- Joins motor to gearbox in a 24 V gear motor and carries the front rotor bearing. 1,500 a year.
- Datum: the motor tube's front face, z = 0, with z toward the gearbox.
- Tube: 56 mm outside, 53 mm bore. Coil ends reach z = -1 within a 44.4 mm diameter.
- Ring gear: 56 mm outside, face at z = 7, recess 42 mm across and 2.1 mm deep.
- Bearing: 22 mm outside, z = 0 to 7, pushed toward the gearbox with 30 N. Its shaft carries a 14 mm pinion from z = 8.1, which must run central in the ring.
- A washer under the planet gears rests at z = 9.
- M3 screws, about 2 kN each. Four from the gearbox, 48.5 mm circle: at 90° and 270° to z = -0.3, at 0° and 180° to z = 1. Three from the motor, 47 mm circle, at 15°, 135° and 255°, to z = 6.3.
- Motor heat leaves through this part. The whole product may weigh 1.3 kg.

The part has to centre the rotor in both the stator and the ring gear, so it is one turned disc with a spigot on each side. The bearing seat and the motor-side spigot open the same way and are cut in one chucking. Each spigot has 0.05 mm of play.

Aluminium 6061 carries heat well. At about 17 cm³, steel would add nearly 0.09 kg. A casting would still need its seats turned.

The seat is 22.02 mm, which leaves room for retaining compound. A 2 mm lip inside the front spigot stops the outer ring and takes the 30 N. Its 17 mm hole clears the pinion by 1.5 mm all round.

The motor-side spigot is hollow, 51.2 mm inside, because the coil ends reach 1 mm into it. The front spigot is 2 mm long in a 2.1 mm recess, so the outer faces clamp first.

All seven screws thread into the disc. The shortest hold is 6 mm: 2,000/(π x 3 x 6) = 35 MPa of shear, which aluminium threads take.

The part in OpenSCAD (millimetres):

```openscad
// Adapter.

$fn = 192;

BODY_D = 56;
ADAPTER_L = 7;
EDGE = 0.3;  // chamfer of turned edges
SEAM = 0.2;  // chamfer where two housing pieces meet
SLIP = 0.05;
BOND = 0.02;
RECESS_D = 42;
SPIGOT_H = 2;
STATOR_SEAT = 53;
COIL_ROOM = 51.2;
SCREW_D = 3;
SCREW_CIRCLE = 48.5;
FLUSH_ANGLES = [90, 270];
DEEP_ANGLES = [0, 180];
SCREW_ANGLES = concat(FLUSH_ANGLES, DEEP_ANGLES);
TIE_CIRCLE = 47;
MOTOR_OD = 22;
MOTOR_W = 7;
RELIEF_D = 17;
SLOTS = 6;
TOOTH_ANGLES = [for (i = [0 : SLOTS - 1]) 15 + 360 / SLOTS * i];
TIE_ANGLES = [for (i = [0 : 2 : SLOTS - 1]) TOOTH_ANGLES[i]];
eps = 0.01;

front = ADAPTER_L + SPIGOT_H;

// Places on a circle, each with its x pointing outward.
module around(circle, angles, z = 0) {
    for (a = angles)
        rotate([0, 0, a])
            translate([circle / 2, 0, z])
                children();
}

// The turned shape, with its chamfers.
module turned() {
    body_r = BODY_D / 2;
    spigot_r = (RECESS_D - SLIP) / 2;
    seat_r = (STATOR_SEAT - SLIP) / 2;
    motor_r = (MOTOR_OD + BOND) / 2;

    rotate_extrude()
        polygon([
            // ring that enters the stator seat
            [COIL_ROOM / 2, -SPIGOT_H],
            [seat_r - EDGE, -SPIGOT_H],
            [seat_r, -SPIGOT_H + EDGE],
            [seat_r, 0],
            // body
            [body_r - SEAM, 0],
            [body_r, SEAM],
            [body_r, ADAPTER_L - SEAM],
            [body_r - SEAM, ADAPTER_L],
            // front spigot
            [spigot_r, ADAPTER_L],
            [spigot_r, front - EDGE],
            [spigot_r - EDGE, front],
            // relief and motor bore
            [RELIEF_D / 2, front],
            [RELIEF_D / 2, MOTOR_W],
            [motor_r, MOTOR_W],
            [motor_r, EDGE],
            [motor_r + EDGE, 0],
            [COIL_ROOM / 2, 0]
        ]);
}

module hole() {
    cylinder(d = SCREW_D, h = front + SPIGOT_H + 2 * eps);
}

difference() {
    turned();
    around(SCREW_CIRCLE, SCREW_ANGLES, -SPIGOT_H - eps) hole();
    around(TIE_CIRCLE, TIE_ANGLES, -SPIGOT_H - eps) hole();
}
```
